Ten a year: the part that joins an action camera to four rubber dampers on a rover. Sizes in mm; y runs back.
- Dampers at x = ±19.5, y = 20.5 and x = ±26.5, y = 43. Each has a neck 8 across and 2 long, then a flange 10.5 across that snaps through.
- Camera housing: 135 g, with two prongs 3 thick and 15 across at x = ±3.1, bored for M5. Its body starts 8.5 above the hinge and reaches 13.5 fore and aft of it. A button 11 across, 22 above the hinge at x = -17.5, stands out 4.4 more in front.
- It tilts by hand at least 70° both ways and stays where it is set.
- An M5 thumbscrew enters from +x and meets a dome nut, 8 across flats, that must stay in when the screw is out.
- Nothing else holds the camera, and it takes knocks.

Three prongs take the housing's two in slots 3.2 mm wide. The thumbscrew bends them together until friction holds the tilt. They must flex without splitting, so the part is printed solid in PETG on its rear edge, with the layers running up the prongs.

The hinge stands 14.4 mm above the plate. Tipped back flat, the housing reaches 13.5 mm below the hinge and still clears; forward, its button allows a little over 80°. The hinge sits at y = 31, close to the dampers' middle at 31.75, so all four share the load while the camera is upright.

The nut is pressed 4 mm deep into a hexagon 7.92 mm across flats. That grips a full 8 mm nut by 0.08 mm, but an M5 nut may measure as little as 7.78 mm; with the press fit alone it would have 0.14 mm of play and could drop out when the screw is out. So each nut is set in with epoxy on its flats, kept off the thread, and the screw stays out until the epoxy has hardened. A collar 12.4 mm across lengthens the pocket outward and leaves 1.8 mm of prong under the nut.

The plate is 6 mm thick, with 12 mm wells from above that leave 2 mm webs for the dampers' necks.

CAD program (build123d, mm):

```python
"""Upper plate."""

from build123d import *

ADD = Mode.ADD
CUT = Mode.SUBTRACT
GRIP = 0.08  # interference of a press fit in plastic
LEAD_IN = 0.5
M5_NUT = (8, 4)
HULL_R = 24
LID_PROUD = 0.6
LID_TOP = HULL_R + LID_PROUD
PLATE_T, LOBE_R, FRONT_BALL, REAR_BALL = 6, 8, (19.5, 20.5), (26.5, 43)
BALLS = [(s * x, y) for x, y in (FRONT_BALL, REAR_BALL) for s in (1, -1)]
BALL_H = 8
BALL_WELL = 12
NECK_D = 8
NECK_L = 2
UPPER_Z = LID_TOP + PLATE_T + BALL_H
HINGE_Y, HINGE_Z, PRONG_R, PRONG_T, PRONG_SLOT, PRONGS_X, NUT_X = 31, 59, 7.5, 3, 3.2, 9, -6.5  # GoPro prong hinge
PRONG_PITCH = (PRONG_T + PRONG_SLOT) / 2
NUT_COLLAR_D = 12.4


def both(size):
    return -size, size


def around(middle, size):
    return middle - size / 2, middle + size / 2


def across(x):
    """A sketch plane whose coordinates are y and z; it extrudes toward +x."""
    return Plane.YZ.offset(x)


def block(xs, ys, zs, mode=ADD):
    with Locations(tuple(sum(span) / 2 for span in (xs, ys, zs))):
        Box(*(abs(b - a) for a, b in (xs, ys, zs)), mode=mode)


def rod(d, start, end, mode=ADD):
    way = Vector(end) - Vector(start)
    with Locations(Plane(origin=start, z_dir=way).location):
        Cylinder(d / 2, way.length, align=(Align.CENTER, Align.CENTER, Align.MIN), mode=mode)


def bore(d, start, end):
    rod(d, start, end, CUT)


def mouth(d, at, way):
    """The lead-in of a hole that runs from at along way."""
    with Locations(Plane(origin=at, z_dir=way).location):
        Cone(d / 2 + LEAD_IN, d / 2, LEAD_IN, align=(Align.CENTER, Align.CENTER, Align.MIN), mode=CUT)


def damper_plate(z):
    (front_x, front_y), (rear_x, rear_y) = FRONT_BALL, REAR_BALL
    waist = front_x + LOBE_R / 2
    with BuildSketch(Plane.XY.offset(z)) as plate:
        with Locations((0, front_y)):
            SlotCenterToCenter(2 * front_x, 2 * LOBE_R)
        with Locations((0, rear_y)):
            SlotCenterToCenter(2 * rear_x, 2 * LOBE_R)
        with Locations((0, (front_y + rear_y) / 2)):
            Rectangle(2 * waist, rear_y - front_y)
        fillet(plate.vertices().filter_by(lambda v: abs(abs(v.X) - waist) < 0.01), 2.5)
        with Locations(*BALLS):
            Circle(NECK_D / 2, mode=CUT)
    return plate.sketch


top = UPPER_Z + PLATE_T
with BuildPart() as plate:
    extrude(damper_plate(UPPER_Z), amount=PLATE_T)
    for x, y in BALLS:
        bore(BALL_WELL, (x, y, top), (x, y, UPPER_Z + NECK_L))
    with BuildSketch(across(0)):
        with Locations((HINGE_Y, HINGE_Z)):
            Circle(PRONG_R)
            Rectangle(2 * PRONG_R, HINGE_Z - top, align=(Align.CENTER, Align.MAX))
            Circle(2.6, mode=CUT)
    extrude(amount=PRONGS_X, both=True)
    for x in both(PRONG_PITCH):
        block(around(x, PRONG_SLOT), around(HINGE_Y, 2 * PRONG_R), around(HINGE_Z, 2 * PRONG_R + 1), CUT)
    rod(NUT_COLLAR_D, (-PRONGS_X, HINGE_Y, HINGE_Z), (NUT_X - M5_NUT[1], HINGE_Y, HINGE_Z))
    with BuildSketch(across(NUT_X)):  # a DIN 1587 M5 nut is pressed in, with epoxy on its flats
        with Locations((HINGE_Y, HINGE_Z)):
            RegularPolygon((M5_NUT[0] - GRIP) / 2, 6, major_radius=False, rotation=90)
    extrude(amount=-M5_NUT[1], mode=CUT)
    mouth(M5_NUT[0], (NUT_X - M5_NUT[1], HINGE_Y, HINGE_Z), (1, 0, 0))

result = plate.part
```
